Link a ball nut inside a beam to the carriage that slides on top of it. All sizes are from the screw's axis.

The nut has a 22 mm body and a flange with two 4.5 mm holes, 14.5 to each side. The channel's floor is 14 below and its ceiling 14 above; near the floor it is 48 wide. A 24 mm slot opens upward. Above that, from 23 to 35 up, two rows of rail blocks leave a gap of 10 mm. The carriage's underside is 35 up and takes two M4 screws from above, in line with the screw and 17 mm apart.

At the outer end of the travel the link meets an M6 stop screw, which stands on the channel's floor 18 to one side and ends 7 below the axis. Two end switches with a range of 2 mm sense the link: one faces up from 14.2 below, 18 to the other side, and one faces inward from 23 to that side, level with the axis.

The thrust is 500 N either way, with peaks of 1,100 N at the end stops. Rain can get in. 24 a year.

The gap between the rail blocks decides the shape: a wide body round the nut, and a thin neck up to the carriage. It is milled from 6061 plate and anodised.

The neck is 8.6 wide, which leaves 0.7 to each block and 2.3 mm of wall beside the M4 threads. Along the screw it is 26 long, since the thrust bends it that way: 1,100 N x 35 mm over 8.6 x 26² / 6 gives 40 MPa, or 47 where the threads sit.

The two top threads sit 4.5 and 21.5 from one face. At the peak the far screw is pulled with 1,100 x 35 / 21.5 = 1.8 kN, so the threads are 9 deep.

The body is 44 wide and reaches from 13 below the axis to 12 above, clear of the channel by 1 to 2 mm. So it also catches the stop screw, and passes the switches at 1.2 and 1 mm. A 22 mm bore locates the nut, and two M4 threads hold its flange. A 3.2 mm radius eases the neck into the body.

The stop screw stands 18 to one side, so a hit there at 1,100 N also twists the neck, with up to 1,100 x 18 = 20 N m. The neck bears that, at 39 MPa of shear. But over 17 mm it puts up to 1.2 kN across each top screw, and an M4 holds only about 0.6 kN by friction. The link can then turn by the play in the carriage's 4.5 mm holes, under 2 degrees, until the screws' shanks hold it. After such a hit it must be squared and its screws tightened again.

The part in FreeCAD (millimetres):

```python
"""Nut hanger. The screw's axis is z, from the face that takes the nut's flange, and y points up."""

import math
import FreeCAD as App
import Part
from FreeCAD import Vector


def polar(r, angle):
    return r * math.cos(math.radians(angle)), r * math.sin(math.radians(angle))


def ring(d, count, start=0):
    return [polar(d / 2, start + 360 * k / count) for k in range(count)]


BEAM_Z = 243
PITCH = {2.5: 0.45, 3: 0.5, 4: 0.7, 5: 0.8, 6: 1, 8: 1.25, 12: 1.5, 16: 1.5, 22: 1}
LEAD_IN = 0.5
DRILL_POINT = 140
MGN15 = dict(width=15, height=10, length=391, pitch=40, holes=10, block=(32, 42, 16), screws=(12.5, 10), thread=4, gap=4)
BEAM_SEAT = 38
SCREW_Z = 19
CARRIAGE_T = 9
CARRIAGE_Z = BEAM_Z + BEAM_SEAT + MGN15["block"][2] + CARRIAGE_T
NUT_HANGER_T = 26
NUT_D = 22
NUT_SCREWS = ring(29, 2)
NECK_HALF = 4.3
NECK_SCREWS = (4.5, 21.5)
NUT_HALF = 22


def symmetric(half):
    """The outline whose right half is given, from the bottom up."""
    points = [Vector(x, y, 0) for x, y in half]
    points += [Vector(-x, y, 0) for x, y in reversed(half)]
    return Part.Face(Part.makePolygon(points + points[:1]))


def upright_edges(shape, x, y):
    """The edges along z at (x, y) and (-x, y)."""
    return [
        e for e in shape.Edges
        if e.BoundBox.ZLength > 1
        and abs(abs(e.CenterOfMass.x) - x) < 1e-3
        and abs(e.CenterOfMass.y - y) < 1e-3
    ]


def seat(body, place, into, d, depth):
    lead_in = Part.makeCone(d / 2 + LEAD_IN, d / 2, LEAD_IN, place, into)
    bore = Part.makeCylinder(d / 2, depth - LEAD_IN, place + into * LEAD_IN, into)
    return body.cut(lead_in.fuse(bore))


def tapped(body, places, into, d, depth):
    """A blind thread; the core drill goes three pitches further."""
    core, end = (d - PITCH[d]) / 2, depth + 3 * PITCH[d]
    point = core / math.tan(math.radians(DRILL_POINT / 2))
    for place in places:
        thread = Part.makeCylinder(d / 2, depth, place, into)
        drill = Part.makeCylinder(core, end - depth, place + into * depth, into)
        tip = Part.makeCone(core, 0, point, place + into * end, into)
        body = body.cut(thread.multiFuse([drill, tip]))
    return body


def make_nut_hanger():
    top = CARRIAGE_Z - CARRIAGE_T - BEAM_Z - SCREW_Z
    profile = symmetric([(NUT_HALF, -13), (NUT_HALF, 12), (NECK_HALF, 12), (NECK_HALF, top)])
    hanger = profile.extrude(Vector(0, 0, NUT_HANGER_T))
    hanger = hanger.makeFillet(2, upright_edges(hanger, NUT_HALF, -13) + upright_edges(hanger, NUT_HALF, 12))
    hanger = hanger.makeFillet(3.2, upright_edges(hanger, NECK_HALF, 12))

    hanger = seat(hanger, Vector(0, 0, 0), Vector(0, 0, 1), NUT_D, NUT_HANGER_T)
    hanger = tapped(hanger, [Vector(x, y, 0) for x, y in NUT_SCREWS], Vector(0, 0, 1), 4, 10)
    hanger = tapped(hanger, [Vector(0, top, z) for z in NECK_SCREWS], Vector(0, -1, 0), 4, 9)
    return hanger.removeSplitter()


result = make_nut_hanger()
Part.show(result)
```
